This housing joins a welding robot's lower arm to its forearm. Datum: the pivot axis along Y; X forward, Y left, Z up.

- Pivot reducer: seat at Y −78 facing right, pilot 144, sixteen M6 on 164.
- Its motor, 110 square, enters from the left: flange at Y −40, pilot 95, four M8 on 130.
- Forearm reducer: axis along X at Z 235, flange 175 seated at X 246 facing forward, pilot 140 by 40 long, twelve M6 on 158.
- Belt case: rear face at X 100, nose 108 by 12, four M6 on 130.
- Six leads part under a cap on the right.
- The lower arm's lug, 112 from the pivot, 32 wide plus a 24 pad each side, must stop 1 degree beyond −140 and +80. At 0 the lug points straight down, and plus lowers the forearm; the pads' middle is at Y −95.

The forearm puts about 200 N m on its seat. The pivot gives 1,020 N m at peak; a crash reaches 54 kN at the lug. Every kilogram loads the shoulder. Dust, spatter. 400 yearly.

Weight at the end of the lower arm decides for aluminium, A356 in the T6 state. The hollow barrel and neck need cores, so it is sand cast, with seats and threads milled from four sides.

The motor is sunk 60 mm into the neck. A 16 mm web stays between it and the reducer's pilot and carries a shaft seal.

The barrel grows from 152 mm at the rear to 188 in front. Round the 140 mm pilot its wall is 20 mm or more, which holds the M6 threads; round the flange's recess it is 6 mm, thinning to 3.5 at the rim. Three ribs brace the neck.

Two cast blocks beside the pivot meet the lug's pads. Aluminium is weak for 54 kN, so a foot ties each struck face to the hub. The blocks should be proved by a crash test.

The leads' pocket opens to the right, with threads for the cap round it and a 34 mm hole through its rear wall.

The model, in FreeCAD:

```python
"""Elbow."""

import math
import FreeCAD as App
import Part
from FreeCAD import Vector

ELBOW_Z = 235  # J3 to the J4 line
LIMITS = {"J3": (-140, 80)}
DRAFT = 1.5  # on sand castings
LEAD_IN = 0.5  # chamfer at the mouth of a seat
RING_LEAD, RING_ANGLE = 3, 20  # depth and angle of the lead-in for an O-ring
PITCH = {3: 0.5, 4: 0.7, 6: 1, 8: 1.25, 10: 1.5}
GAUGE_D = 5  # pins of the zero gauge


def facing(way, x=0, y=0, z=0):
    """The frame of a face at (x, y, z) that looks left, right, to the front or to the rear."""
    normal, across = {"left": (Vector(0, 1, 0), Vector(1, 0, 0)), "right": (Vector(0, -1, 0), Vector(1, 0, 0)),
                      "front": (Vector(1, 0, 0), Vector(0, 1, 0)), "rear": (Vector(-1, 0, 0), Vector(0, 1, 0))}[way]
    return App.Placement(Vector(x, y, z), App.Rotation(across, normal.cross(across), normal, "ZXY"))


def shift(x, y, z=0):
    return App.Placement(Vector(x, y, z), App.Rotation())


def spin(angle):
    return App.Placement(Vector(0, 0, 0), App.Rotation(Vector(0, 0, 1), angle))


def lift(face, height):
    return face * shift(0, 0, height)


def behind(face):
    """The face that looks the other way."""
    return face * App.Placement(Vector(0, 0, 0), App.Rotation(Vector(1, 0, 0), 180))


def polar(r, angle, u=0, v=0):
    return u + r * math.cos(math.radians(angle)), v + r * math.sin(math.radians(angle))


def beside(r, angle, aside):
    """The point so far along a radius and so far to its left."""
    return polar(aside, angle + 90, *polar(r, angle))


def circle_of(pcd, count, start=0):
    return [polar(pcd / 2, start + k * 360 / count) for k in range(count)]


def wrap(circles, inset=0, height=0):
    """The edges that run anticlockwise round circles (u, v, r), from tangent to tangent; a negative r is a hollow."""
    rounds = [(u, v, r - inset) for u, v, r in circles]
    following = rounds[1:] + rounds[:1]
    outs = []  # direction from each circle's centre to the line that leaves it
    for (ua, va, ra), (ub, vb, rb) in zip(rounds, following):
        angle = math.atan2(vb - va, ub - ua) - math.acos((ra - rb) / math.hypot(ub - ua, vb - va))
        outs.append(math.degrees(angle))
    edges = []
    for (ua, va, ra), (ub, vb, rb), out, after in zip(rounds, following, outs, outs[1:] + outs[:1]):
        sweep = (after - out) % 360
        if rb < 0:
            sweep -= 360
        leave = Vector(*polar(ra, out, ua, va), height)
        start, middle, end = [Vector(*polar(rb, out + part * sweep, ub, vb), height) for part in (0, 0.5, 1)]
        edges += [Part.makeLine(leave, start), Part.Arc(start, middle, end).toShape()]
    return edges


def taper(length, draft=DRAFT):
    return abs(length) * math.tan(math.radians(draft))


def drafted(face, circles, levels):
    """A solid through an outline at several (height, inset): its sides are planes and cones."""
    rims = [wrap(circles, inset, height) for height, inset in levels]
    skin = [Part.Face(Part.Wire(rims[0])), Part.Face(Part.Wire(rims[-1]))]
    for low, high in zip(rims, rims[1:]):
        for a, b in zip(low, high):
            a0, a1 = [v.Point for v in a.Vertexes]
            b0, b1 = [v.Point for v in b.Vertexes]
            if isinstance(a.Curve, Part.Circle):
                angle = math.degrees(a.Length / a.Curve.Radius)
                skin.append(Part.makeLine(a0, b0).revolve(a.Curve.Center, a.Curve.Axis, angle))
            else:
                skin.append(Part.Face(Part.makePolygon([a0, a1, b1, b0, a0])))
    solid = Part.Solid(Part.Shell(skin))
    if not solid.isValid():
        solid.fix(1e-7, 1e-7, 1e-4)
    return solid.transformed(face.toMatrix())


def prism(face, circles, length, inset=0, draft=DRAFT):
    """An outline drawn from a face along its normal, with draft."""
    return drafted(face, circles, [(0, inset), (length, inset + taper(length, draft))])


def slab(circles, y0, y1, parting=0, inset=0, draft=DRAFT):
    """A side outline (X, Z) from y0 to y1, with draft both ways from the parting."""
    stations = sorted({y0, y1, min(max(parting, y0), y1) if draft else y0})
    return drafted(facing("right"), circles, [(-y, inset + taper(y - parting, draft)) for y in stations])


def turned(face, profile):
    """A body of revolution about a face's normal, from (diameter, height) points."""
    points = [Vector(d / 2, 0, z) for d, z in profile]
    section = Part.Face(Part.makePolygon(points + points[:1]))
    return section.revolve(Vector(0, 0, 0), Vector(0, 0, 1), 360).transformed(face.toMatrix())


def peg(face, d, length, draft=0):
    return turned(face, [(0, 0), (d, 0), (d - 2 * taper(length, draft), length), (0, length)])


def rounded(shape, radius, y):
    """Fillets the edges round a shape's end face at y."""
    return shape.makeFillet(radius, [e for e in shape.Edges if abs(e.CenterOfMass.y - y) < 1e-4])


CENTRE = [(0, 0)]

# A cut is (kind, face, spots, diameter, depth).


def stepped(face, *steps):
    """Bores in line, each (kind, diameter, depth of its floor from the face)."""
    tops = [0, *(depth for _, _, depth in steps)]
    return [(kind, lift(face, -top), CENTRE, d, depth - top) for (kind, d, depth), top in zip(steps, tops)]


def grease_port(face, spots, wall):
    """A passage into a reducer's grease, tapped for its plug."""
    return [("tap", face, spots, 10, 10), ("drill", face, spots, 5, wall)]


def zero_hole(axis, r, angle, height):
    """A radial hole beside a joint. A gauge enters it and its mate on the next link only when the joint is at zero."""
    return ("pin", axis * spin(angle) * facing("front", r + 1, 0, height), CENTRE, GAUGE_D, GAUGE_D + 1)


def hole_profile(kind, d, depth):
    if kind == "seat":
        return [(0, 0), (d + 2 * LEAD_IN, 0), (d, -LEAD_IN), (d, -depth), (0, -depth)]
    if kind == "sealed":
        return [(0, 0), (d + 2 * taper(RING_LEAD, RING_ANGLE), 0), (d, -RING_LEAD), (d, -depth), (0, -depth)]
    if kind == "pin":
        return [(0, 0), (d, 0), (d, -depth), (d - 0.2, -depth), (0, -depth - 0.3 * (d - 0.2))]
    if kind == "tap":
        core, floor = round(d - PITCH[d], 1), depth + 3 * PITCH[d]
        return [(0, 0), (d, 0), (d, -depth), (core, -depth), (core, -floor), (0, -floor - 0.18 * core)]
    return [(0, 0), (d, 0), (d, -depth), (0, -depth)]


def machine(part, cuts):
    """Cuts the holes out of a part."""
    return part.cut([turned(face * shift(*spot), hole_profile(kind, d, depth))
                     for kind, face, spots, d, depth in cuts for spot in spots])


SERVO_PILOT, SERVO_PCD = 95, 130
J3_PILOT, J3_SPOTS = 144, circle_of(164, 16)
J4_FLANGE, J4_PILOT, J4_SPOTS = 175, 140, circle_of(158, 12)
PAD_T = 24
OVERRUN = {"J3": 1}  # degrees
J3_STOP_HALF = 16  # half the width of the lug that swings


def overruns(joint):
    """The two angles at which a joint's pads touch."""
    return LIMITS[joint][0] - OVERRUN[joint], LIMITS[joint][1] + OVERRUN[joint]


def anvil(half, angle, side, *spots):
    """Corners of the block that stands in a lug's way, on the left (1) or right (-1) of its line: each so far along that line, and so far behind the struck face."""
    return [(*beside(r, angle, side * (half + PAD_T + back + 4)), 4) for r, back in spots]


PAD_Y, ANVIL_Y = -95, -103  # Y of the middle of the lug's pads; the blocks that they meet stand out so far
J3_ZERO = 146  # degrees from the front
ELBOW_NECK = [(0, 0, 95), (224, 200, 40), (134, 200, 30), (48, 149, -50)]
NECK_Y, NECK_LEFT, J3_Y = -58, 20, -78
BARREL_REAR, BARREL_FRONT = 100, 266
BARREL = [(152, BARREL_REAR), (164, 150), (188, 225), (188, BARREL_FRONT - 4), (183, BARREL_FRONT)]  # diameter, X
CAP_SIDE = [(203, 198, 44), (201, 232, 46), (168, 238, 35), (166, 196, 33)]
CAP_Y = -135
CAP_FACE = facing("right", y=CAP_Y)
CAP_SPOTS = [polar(r - 10.5, angle, u, v) for (u, v, r), angle in zip(CAP_SIDE, (-50, 50, 125, 175))]
J3_SEAT, J3_MOTOR = facing("right", y=J3_Y), facing("right", y=-40)
J3_HIGHEST, J3_LOWEST = (270 + angle for angle in overruns("J3"))
ANVIL_SPOTS = [(60, 0), (122, 0), (106, 24), (66, 34), (50, 11)]
J3_ANVILS = [anvil(J3_STOP_HALF, J3_LOWEST, 1, *ANVIL_SPOTS), anvil(J3_STOP_HALF, J3_HIGHEST, -1, *ANVIL_SPOTS[::-1])]  # they stop the lower arm's lug
ANVIL_FOOT_SPOTS, ANVIL_FOOT_Y = [(76, -38), (120, 1), (70, 20)], J3_Y - 3  # a foot ties each block's struck face to the hub, clear of the pads
ANVIL_FEET = [anvil(J3_STOP_HALF, J3_LOWEST, 1, *ANVIL_FOOT_SPOTS), anvil(J3_STOP_HALF, J3_HIGHEST, -1, *ANVIL_FOOT_SPOTS[::-1])]
J3_FACE_D = 190
NECK_RIBS = [(polar(82, 29), polar(150, 29), J3_Y + 3), (polar(82, 46), polar(140, 46), J3_Y + 3), ((212, 178), (186, 112), -98)]  # root, toe, Y of the crest
J4_FACE, J4_REAR = facing("front", BARREL_FRONT, 0, ELBOW_Z), facing("rear", BARREL_REAR, 0, ELBOW_Z)
J4_SEAT = lift(J4_FACE, -20)
CASE_BORE, CASE_SPOTS = 110, [polar(65, a) for a in (55, 135, 225, 305)]
JUNCTION_FLOOR, LEAD_HOLE, BUSH_D = -92, facing("rear", 133, -113, 222), 34
SPOUT_MOUTH, SPOUT_ANGLE, JUNCTION_FROM = (130, 130), 236, 124  # the conduit leaves the cap down and back; the junction stands on its line
ELBOW_JUNCTION = facing("right", y=JUNCTION_FLOOR) * shift(*SPOUT_MOUTH) * spin(SPOUT_ANGLE) * shift(-JUNCTION_FROM, 0)
JUNCTION_SPOTS = [(0, -35), (0, 35)]
J3_BORES = stepped(J3_SEAT, ("sealed", J3_PILOT, 16), ("seat", 52, 24), ("bore", 44, 32))
J3_MOTOR_BORES = stepped(facing("left", y=NECK_LEFT), ("bore", 156, 60), ("seat", SERVO_PILOT, 66))
J4_BORES = stepped(J4_FACE, ("bore", J4_FLANGE + 1, 20), ("seat", J4_PILOT, 62))
ELBOW_EARTH = facing("right", 203, JUNCTION_FLOOR, 175) * spin(165)
ELBOW_ZEROS = [zero_hole(J3_SEAT, 90.5, J3_ZERO, -10), zero_hole(J4_FACE, 94, 45, -30)]
JUNCTION_TAPS = [("tap", ELBOW_JUNCTION, JUNCTION_SPOTS, 3, 9), ("tap", ELBOW_EARTH, CENTRE, 6, 11)]
J3_PORT = grease_port(behind(J3_MOTOR), [(65, 0)], 25)
CASE_SEAT = ("bore", J4_REAR, CENTRE, CASE_BORE, 14)
ELBOW_CUTS = [
    *J3_BORES, *J3_MOTOR_BORES, *J4_BORES, ("bore", lift(J4_REAR, 4.5), CENTRE, 154, 4.5), CASE_SEAT,
    ("tap", J3_SEAT, J3_SPOTS, 6, 16),
    ("tap", CAP_FACE, CAP_SPOTS, 4, 9),
    ("tap", behind(J3_MOTOR), circle_of(SERVO_PCD, 4, 45), 8, 15),
    ("tap", J4_SEAT, J4_SPOTS, 6, 18),
    ("tap", J4_REAR, CASE_SPOTS, 6, 13),
    ("bore", lift(LEAD_HOLE, 2), CENTRE, BUSH_D + 5, 2),
    ("bore", LEAD_HOLE, CENTRE, BUSH_D, 19),
]


def neck_rib(root, toe, crest):
    knee = [0.8 * r + 0.2 * t for r, t in zip(root, toe)]
    foot = Part.Wire(wrap([(*root, 8), (*toe, 6)])).transformed(facing("right", y=NECK_Y + 2).toMatrix())
    top = Part.Wire(wrap([(*root, 6), (*knee, 4.5)])).transformed(facing("right", y=crest).toMatrix())
    return Part.makeLoft([foot, top], True, True)


def elbow_skin():
    blocks = [slab(outline, ANVIL_Y, 6, inset=-taper(PAD_Y)) for outline in J3_ANVILS]
    blocks += [slab(outline, ANVIL_FOOT_Y, 6, inset=-taper(PAD_Y)) for outline in ANVIL_FEET]
    skin = blocks[0].multiFuse(blocks[1:]).removeSplitter()
    skin = skin.cut(peg(J3_SEAT, J3_FACE_D, 30, -DRAFT))
    bodies = [
        rounded(rounded(slab(ELBOW_NECK, NECK_Y, NECK_LEFT), 7, NECK_LEFT), 3, NECK_Y),
        peg(lift(J3_SEAT, -30), 182, 30, DRAFT),
        turned(facing("front", z=ELBOW_Z), [(0, BARREL_REAR), *BARREL, (0, BARREL_FRONT)]),
        slab(CAP_SIDE, CAP_Y, 0, inset=-taper(CAP_Y)),
        *(neck_rib(*rib) for rib in NECK_RIBS),
    ]
    for body in bodies:
        skin = skin.fuse(body).removeSplitter()
    return skin


def elbow_rooms():
    """The barrel's bore with the hollow neck under it, and the cable junction under the cap."""
    bore = turned(facing("front", z=ELBOW_Z), [(0, 95), (104, 95), (104, 120), (136, 135), (142, 180), (134, 196), (134, 250), (0, 250)])
    bore = bore.fuse(slab([(108, 70, 28), (172, 136, 34), (168, 200, 22)], NECK_Y + 9, NECK_LEFT - 9, draft=0)).removeSplitter()
    junction = prism(facing("right", y=JUNCTION_FLOOR), CAP_SIDE, JUNCTION_FLOOR - CAP_Y + 5, 12, -2)
    for spot in CAP_SPOTS:
        junction = junction.cut(peg(facing("right", y=JUNCTION_FLOOR + 1) * shift(*spot), 15, 52, 2))
    return bore, junction


elbow = elbow_skin()
for room in elbow_rooms():
    elbow = elbow.cut(room)
elbow = machine(elbow, [*ELBOW_CUTS, *JUNCTION_TAPS, *J3_PORT, *ELBOW_ZEROS])

result = elbow.removeSplitter()
Part.show(result)
```
